The work spindle of a thread grinder travels endwise while it is driven. A fixed shaft must drive its gear wherever the gear stands. Distances run from the shaft's left end.

- Bearings: two 6004 (20 x 42 x 12 mm), at 0 to 12 and 368 to 380.
- Driving wheel: bore 25 mm, hub from 24 to 64.
- Driven gear: 72 teeth, module 2, 20 mm wide, on an axis 90 mm away. It slides between 68 to 88 and 342 to 362, and must turn at a quarter of the shaft's speed.
- The shaft goes in from the right, through the right bearing's 42 mm seat and then through the driving wheel, which is already in place.
- Torque: a few newton metres in grinding, up to 70 N m if the work jams.
- Splashed gear oil.
- 40 a year are needed.

A quarter of the speed and a 90 mm centre distance give 18 teeth of module 2. Rather than let a short pinion travel with the gear, I cut the teeth over the gear's whole path, from 68 to 362 mm.

The tips measure 40 mm and pass through the 42 mm bearing seat. To the left the shaft steps down to 25 mm for the driving wheel, with a seat for an 8 mm key, and then to 20 mm for the bearing. The bearing seats are ground 0.012 mm oversize for a press fit.

At 70 N m the shear in the keyed section, taken as 21 mm round, is 16 x 70,000 / (π x 21³) = 38 MPa. The tooth force is 3,900 N, which bends a 20 mm wide tooth to roughly 280 MPa. 42CrMo4 bears that in a brief jam. Nitriding after hobbing hardens the flanks against the sliding gear and distorts so long a shaft little.

The part in build123d (millimetres):

```python
"""Long pinion. It lies along z, with its left end at z = -950."""

from collections import namedtuple
from math import acos, atan2, cos, degrees, dist, pi, radians, sin, tan
from build123d import *

AXIS_Z = 1005
STROKE, OVERRUN = (-200, 50), 12  # the sliding gear's working stroke, and how far it may coast past each end
TRAVEL = (STROKE[0] - OVERRUN, STROKE[1] + OVERRUN)
WORK_M, SPINDLE_TEETH, PINION_TEETH, PINION_ANGLE = 2, 72, 18, 120
SPINDLE_GEAR_Y = -685
SPINDLE_GEAR_FACE = (15, 35)
WORM_Y = -898
PINION_BEARINGS = (-950, -582)
PICKUP_Y = -763
PICKUP_H = -90
WORK_MOTOR_Y = -980
WORK_MOTOR_Z = 200
WHEEL_X = -285
WHEEL_MOTOR_U = -720
WHEEL_MOTOR_W = 40
FEED_WHEEL, DRESS_WHEEL, RATCHET_WHEEL = (255, 687), (-33, 698), (84, 531)
FEED_M = 2.5
FEED_TEETH = (15, 50, 16, 57)
DRESS_SHAFT = (-100, 570)
HUB_X = {"feed": 372, "dress": 322, "ratchet": 352}
KEYS = {16: (5, 5, 3), 20: (6, 6, 3.5), 25: (8, 7, 4), 28: (8, 7, 4), 45: (8, 7, 4)}  # DIN 6885: width, height, depth in the shaft
TIGHT = 0.012
ADD = Mode.ADD
CUT = Mode.SUBTRACT
FORE = (1, 0, 0)
RIGHT = (0, 1, 0)
UP = (0, 0, 1)
Worm = namedtuple("Worm", "module starts teeth lead angle worm_r wheel_r")


def polar(r, angle, centre=(0, 0)):
    return centre[0] + r * cos(radians(angle)), centre[1] + r * sin(radians(angle))


def heading(a, b):
    return degrees(atan2(b[1] - a[1], b[0] - a[0]))


def worm_set(module, starts, teeth, lead):
    angle = acos(pi * module * starts / lead)
    return Worm(module, starts, teeth, lead, degrees(angle), lead / (2 * pi * tan(angle)), module * teeth / (2 * cos(angle)))


def idler_between(pinion, gear, side):
    first, second, span = FEED_M * sum(FEED_TEETH[:2]) / 2, FEED_M * sum(FEED_TEETH[2:]) / 2, dist(pinion, gear)
    return polar(first, heading(pinion, gear) + side * degrees(acos((first**2 + span**2 - second**2) / (2 * first * span))), pinion)


def meshed(line, teeth, mate_teeth, turn):
    """How far a gear stands turned to mesh with one at turn, from which it lies in the direction line."""
    return (line + 180 + (180 - (turn - line) * teeth) / mate_teeth) % (360 / mate_teeth)


def along_x(x, y, z, turn=0):
    return Location(Plane((x, y, z), x_dir=RIGHT, z_dir=FORE)) * Rot(0, 0, turn)


def along_y(x, y, z, turn=0):
    return Location(Plane((x, y, z), x_dir=FORE, z_dir=RIGHT)) * Rot(0, 0, turn)


WORK_WORM = worm_set(2.5, 2, 30, 16)
FEED_SCREW = polar(FEED_M * (FEED_TEETH[0] + FEED_TEETH[3]) / 2, 55, RATCHET_WHEEL)
FEED_IDLER, DRESS_IDLER = idler_between(FEED_WHEEL, FEED_SCREW, -1), idler_between(DRESS_WHEEL, DRESS_SHAFT, -1)
PINION_AT = polar(WORK_M * (SPINDLE_TEETH + PINION_TEETH) / 2, -PINION_ANGLE)
WORM_H = PINION_AT[1] - WORK_WORM.worm_r - WORK_WORM.wheel_r
PINION_FACE = tuple(SPINDLE_GEAR_Y + edge + end for edge, end in zip(SPINDLE_GEAR_FACE, TRAVEL))
WORK, WHEEL = Pos(0, 0, AXIS_Z), Pos(WHEEL_X, 0, AXIS_Z)
WORK_AXIS = WORK * along_y(0, 0, 0)
WHEEL_AXIS = WHEEL * along_y(0, 0, 0)
SPINDLE_AXIS = WORK_AXIS * Rot(0, 0, -90)
PINION_TURN = meshed(PINION_ANGLE, SPINDLE_TEETH, PINION_TEETH, 0) - 100
PINION_AXIS = WORK * along_y(PINION_AT[0], 0, PINION_AT[1], PINION_TURN)
WORM_AXIS = WORK * along_x(0, WORM_Y, WORM_H, 90 + (PINION_TURN - 90) * WORK_WORM.teeth / WORK_WORM.starts)
WORK_MOTOR_AXIS = along_x(0, WORK_MOTOR_Y, WORK_MOTOR_Z)
PICKUP_AXIS = WORK * along_x(0, PICKUP_Y, PICKUP_H, 90)
WHEEL_MOTOR_AXIS = WHEEL * along_y(WHEEL_MOTOR_U, 0, WHEEL_MOTOR_W)


def gear_train(gear, idler, pinion):
    """The axes of a feed gear, its idler and its pinion, turned so that the teeth mesh."""
    idler_turn = meshed(heading(gear, idler), FEED_TEETH[3], FEED_TEETH[2], 0)
    pinion_turn = meshed(heading(idler, pinion), FEED_TEETH[1], FEED_TEETH[0], idler_turn)
    return along_x(0, *gear), along_x(0, *idler, idler_turn), along_x(0, *pinion, pinion_turn)


FEED_SCREW_AXIS, FEED_IDLER_AXIS, FEED_WHEEL_AXIS = gear_train(FEED_SCREW, FEED_IDLER, FEED_WHEEL)
DRESS_SHAFT_AXIS, DRESS_IDLER_AXIS, DRESS_WHEEL_AXIS = gear_train(DRESS_SHAFT, DRESS_IDLER, DRESS_WHEEL)
FEED_WHEEL_AXIS *= Rot(0, 0, 360 / FEED_TEETH[0])
DRESS_WHEEL_AXIS *= Rot(0, 0, -3 * 360 / FEED_TEETH[0])
RATCHET_AXIS = along_x(0, *RATCHET_WHEEL, meshed(heading(FEED_SCREW, RATCHET_WHEEL), FEED_TEETH[3], FEED_TEETH[0], 0))
HANDWHEEL_AXES = {"feed": FEED_WHEEL_AXIS, "dress": DRESS_WHEEL_AXIS, "ratchet": RATCHET_AXIS}
KEYED = {
    "spindle gear": (45, 25, SPINDLE_AXIS, SPINDLE_GEAR_Y + 14),
    "worm wheel": (25, 25, PINION_AXIS, WORM_Y - 13),
    "worm pulley": (16, 25, WORM_AXIS, -176),
    "work motor": (28, 40, WORK_MOTOR_AXIS, -176),
    "pickup": (16, 16, PICKUP_AXIS, 134),
    "wheel pulley": (28, 40, WHEEL_AXIS, 466),
    "wheel motor": (28, 40, WHEEL_MOTOR_AXIS, 466),
    "feed screw": (25, 18, FEED_SCREW_AXIS, 102),
    "dress shaft": (25, 18, DRESS_SHAFT_AXIS, 102),
    **{name: (20, 20, axis, HUB_X[name] + 15) for name, axis in HANDWHEEL_AXES.items()},
}


def across(axis, station):
    """The sketch plane square to an axis; its coordinates are (y, z), (x, z) or (x, y)."""
    return {"X": Plane.YZ.offset(station), "Y": Plane.XZ.offset(-station), "Z": Plane.XY.offset(station)}[axis]


def outline(plane, corners):
    """A polygon of (u, v) or (u, v, radius) corners."""
    with BuildSketch(plane) as sketch:
        Polygon(*[c[:2] for c in corners], align=None)
        for u, v, *radius in corners:
            if radius and radius[0]:
                fillet(sketch.vertices().sort_by_distance((u, v, 0))[0], radius[0])
    return sketch.sketch


def push(sketch, axis, span, mode=ADD):
    extrude(sketch, amount=span[1] - span[0], dir={"X": FORE, "Y": RIGHT, "Z": UP}[axis], mode=mode)


def turned(corners, mode=ADD, axis=Location()):
    """A solid of revolution from (radius, station) corners."""
    revolve(outline(Plane.XZ, corners).moved(axis), Axis.Z.located(axis), mode=mode)


def stepped(start, *steps, bore=0, edge=0.5, mode=ADD, axis=Location()):
    """A shaft or ring from (diameter, end) steps, with its two ends chamfered."""
    corners, z = [], start
    for d, end in steps:
        corners += [(d / 2, z), (d / 2, end)]
        z = end
    if edge:
        first, last = corners[0][0], corners[-1][0]
        corners = [(first - edge, start), (first, start + edge), *corners[1:-1], (last, z - edge), (last - edge, z)]
    turned([(bore / 2, start), *corners, (bore / 2, z)], mode, axis)


def keyseat(joint, run=0):
    """The seat of a parallel key; run lengthens it backward."""
    d, length, _, middle = KEYED[joint]
    width, _, depth = KEYS[d]
    with BuildSketch(across("X", d / 2 - depth)) as sketch:
        with Locations((0, middle - run / 2)):
            SlotOverall(length + run, width, rotation=90)
    push(sketch.sketch, "X", (0, depth), CUT)


def teeth(module, count, station=0, shift=0, helix=0, play=0.08):
    """An involute gear's section, 20 degree pressure angle, with a tooth on +x."""
    slant = cos(radians(helix))
    pressure = atan2(tan(radians(20)), slant)
    pitch = module * count / (2 * slant)
    base, tip, root = pitch * cos(pressure), pitch + module * (1 + shift), pitch - module * (1.25 - shift)
    half_at_base = (pi / 2 + 2 * shift * tan(radians(20)) - play) / count + tan(pressure) - pressure
    start = max(base, root)
    flank = [(r, degrees(half_at_base - tan(acos(base / r)) + acos(base / r))) for r in (start + (tip - start) * k for k in (0, 0.15, 0.4, 0.7, 1))]
    with BuildSketch(across("Z", station)) as sketch:
        edges = []
        for k in range(count):
            a, step, foot = 360 * k / count, 360 / count, flank[0][1]
            for side in (-1, 1):
                edges.append(Edge.make_spline([Vector(*polar(r, a + side * half)) for r, half in flank]))
                if start > root:
                    edges.append(Edge.make_line(polar(root, a + side * foot), polar(start, a + side * foot)))
            edges.append(Edge.make_three_point_arc(polar(tip, a - flank[-1][1]), polar(tip, a), polar(tip, a + flank[-1][1])))
            edges.append(Edge.make_three_point_arc(polar(root, a + foot), polar(root, a + step / 2), polar(root, a + step - foot)))
        make_face(edges)
    return sketch.sketch


def spur(module, count, span, shift=0):
    push(teeth(module, count, span[0], shift), "Z", span)


with BuildPart() as pinion:
    stepped(PINION_BEARINGS[0], (20 + TIGHT, PINION_BEARINGS[0] + 12), (25, WORM_Y + 12), (30, -586), (25, PINION_BEARINGS[1]), (20 + TIGHT, PINION_BEARINGS[1] + 12))
    spur(WORK_M, PINION_TEETH, PINION_FACE)
    keyseat("worm wheel")

result = pinion.part
```
